This is the top of a lifting robot: the plate that picks up a 1,000 kg stand. Datum is its turning axis, with X along the robot.

It sits on a ring of 574 mm outside and 462 mm inside diameter. Eight M8 screws go through on a 490 mm circle (22.5 degrees, then every 45), with a 10 mm dowel at 45 degrees. Eight M8 go into the ring at radius 276 mm and ±30, ±45, ±125 and ±140 degrees. A 5 mm mat lies on top, and no head may stand above it.

Keep a 406 mm opening in the middle for a camera. Two locating sockets with 54 mm necks sit at X ±298, each on two M4 screws 33 mm either side. A badge takes four M3 screws at X 476 ±24, Y ±48.

The body below is 1,110 x 740 mm with swept corners; stay inside it. At worst a stand bears on the two ends only, with 5.6 kN on one. 200 a year.

The bad case is a stand that touches only the ends, because the plate overhangs its ring there. I make it 1,092 x 712 mm, just inside the body, with its corners cut back to match.

The section to check runs through a socket, 298 mm from the axis. With 5.6 kN at the very end the lever is 248 mm, so it carries 1,390 Nm. The socket's neck and screws leave 650 mm of width. In 10 mm plate that gives about 128 MPa, well under S355's yield, and the end sinks 2 to 3 mm. A thicker plate would add nearly 5 kg per millimetre.

The outline and large holes are laser-cut. The race screws sit in counterbores 6 mm deep, but with 4 mm left under them their 8 mm heads stand 2 mm above the steel. The mat needs clearance holes there, and its 5 mm covers the difference. The ring's screws are countersunk flush. The small holes are tapped straight into the plate, and the dowel's is reamed.

The model, in OpenSCAD:

```openscad
// Load plate.

$fn = 96;
eps = 0.01;

SIDES = [-1, 1];  // right, left
CLEAR_M8 = 9;  // clearance holes
PLATE_T = 10;
PLATE_NOSE = [546, 149];
PLATE_CORNER = [437, 356];
PLATE_R = [80, 50];
WELL_D = 406;
RACE_SCREWS = polar(245, [for (k = [0:7]) 22.5 + 45 * k]);
SPACER_SCREWS = polar(276, [for (a = [30, 45, 125, 140], s = SIDES) s * a]);
PLATE_DOWEL = polar(245, [45]);
SOCKET_X = 298;
SOCKET_NECK = 54;
SOCKET_SCREW = 33;
WINDOW_X = 476;
WINDOW_SCREWS = corners(24, 48);

SOCKETS = [for (s = SIDES) [s * SOCKET_X, 0]];
SOCKET_SCREWS = [for (p = SOCKETS, s = SIDES) [p[0], s * SOCKET_SCREW]];

function polar(radius, angles, x = 0, y = 0) =
    [for (a = angles) [x + radius * cos(a), y + radius * sin(a)]];

function corners(x, y) = [for (a = [1, -1], b = [-1, 1]) [a * x, b * y]];

// Points from angle a to angle b
function arc(radius, a, b, x, y, steps = 16) =
    polar(radius, [for (i = [0:steps]) a + (b - a) * i / steps], x, y);

// Round holes
module drill(points, d) {
    for (p = points) translate(p) circle(d = d);
}

module plate_outline() {
    // direction square to the slanted edge
    slant = atan2(PLATE_NOSE[0] - PLATE_CORNER[0], PLATE_CORNER[1] - PLATE_NOSE[1]);
    nose = [PLATE_NOSE[0] - PLATE_R[0],
            PLATE_NOSE[1] - PLATE_R[0] * tan(slant / 2)];
    corner = [PLATE_CORNER[0] - PLATE_R[1] * tan((90 - slant) / 2),
              PLATE_CORNER[1] - PLATE_R[1]];
    hull()
        for (i = [0, 1], j = [0, 1])
            mirror([i, 0, 0]) mirror([0, j, 0])
                polygon(concat(
                    [[0, 0]],
                    arc(PLATE_R[0], 0, slant, nose[0], nose[1]),
                    arc(PLATE_R[1], slant, 90, corner[0], corner[1])
                ));
}

// Cutters with the plate's top face at z = 0
module counterbore_hole(d, bore_d, depth) {
    translate([0, 0, -PLATE_T - eps]) cylinder(h = PLATE_T + 2 * eps, d = d);
    translate([0, 0, -depth]) cylinder(h = depth + eps, d = bore_d);
}

module countersink_hole(d, sink_d) {
    depth = (sink_d - d) / 2;  // 90 degree countersink
    translate([0, 0, -PLATE_T - eps]) cylinder(h = PLATE_T + 2 * eps, d = d);
    translate([0, 0, -depth])
        cylinder(h = depth + eps, r1 = d / 2, r2 = sink_d / 2 + eps);
}

module plate() {
    difference() {
        linear_extrude(PLATE_T)
            difference() {
                plate_outline();
                drill([[0, 0]], WELL_D, $fn = 360);
                drill(SOCKETS, SOCKET_NECK);
                drill(SOCKET_SCREWS, 4);
                translate([WINDOW_X, 0]) drill(WINDOW_SCREWS, 3);
                drill(PLATE_DOWEL, 10);
            }
        for (p = RACE_SCREWS)
            translate([p[0], p[1], PLATE_T]) counterbore_hole(CLEAR_M8, 15, 6);
        for (p = SPACER_SCREWS)
            translate([p[0], p[1], PLATE_T]) countersink_hole(CLEAR_M8, 18);
    }
}

plate();
```
